A folding hand crank turns the height spindle of a paving clamp's roller. This part joins the crank's rod to the spindle's head.

- Head: 24 mm hexagon, 27.7 mm over its corners.
- Hinge: a 5 mm pin, 45 mm long, sticks out equally from two opposite flats, 8 mm below the head's top. The crank must swing up over the top, and hang loosely when folded.
- Crank: 12 mm steel rod, welded on, pointing away from the hinge.
- Torque: 10 Nm by hand.
- Grit must not jam it.
- 300 a year.

The shape wanted is a short U, and steel channel has it already. A 20 mm slice of 32 × 30 × 3 mm channel is sawn off and drilled across, with no folding. Mild steel welds easily to the crank's rod, which meets the outside of the web.

Inside it is 26 mm wide, so there is 1 mm beside each flat of the head. The hinge holes lie 17 mm from the web's inner face. As the fork swings over, the head's upper corner reaches 16 mm from the pin, and it passes.

The 6.5 mm holes leave 1.5 mm on the pin, so the crank hangs freely with sand in the joint. Between a hole and the nearest edges there are 6.75 mm of metal. A torque of 10 Nm across cheeks 29 mm apart puts about 345 N on each hole, or 23 MPa. Zinc plating keeps off rust.

The part in FreeCAD (millimetres):

```python
"""Crank fork."""

import FreeCAD as App
import Part
from FreeCAD import Vector

LOCK_EYE_D = 6.5
CRANK_FORK, CRANK_FORK_L = (32, 30, 3), 20
CRANK_START = 20


def channel(w, h, wall, length):
    """A channel open towards +y, its length centred on z = 0."""
    outer = Part.makeBox(w, h, length, Vector(-w / 2, 0, -length / 2))
    inner = Part.makeBox(w - 2 * wall, h, length, Vector(-w / 2 + wall, wall, -length / 2))
    return outer.cut(inner)


def bore(shape, d, point, way, depth):
    """A plain hole from point, along way, in the shape."""
    return shape.cut(Part.makeCylinder(d / 2, depth, point, way))


PX = Vector(1, 0, 0)

part = channel(*CRANK_FORK, CRANK_FORK_L)
part = bore(part, LOCK_EYE_D, Vector(-CRANK_FORK[0], CRANK_START, 0), PX, 2 * CRANK_FORK[0])

result = part.removeSplitter()
Part.show(result)
```
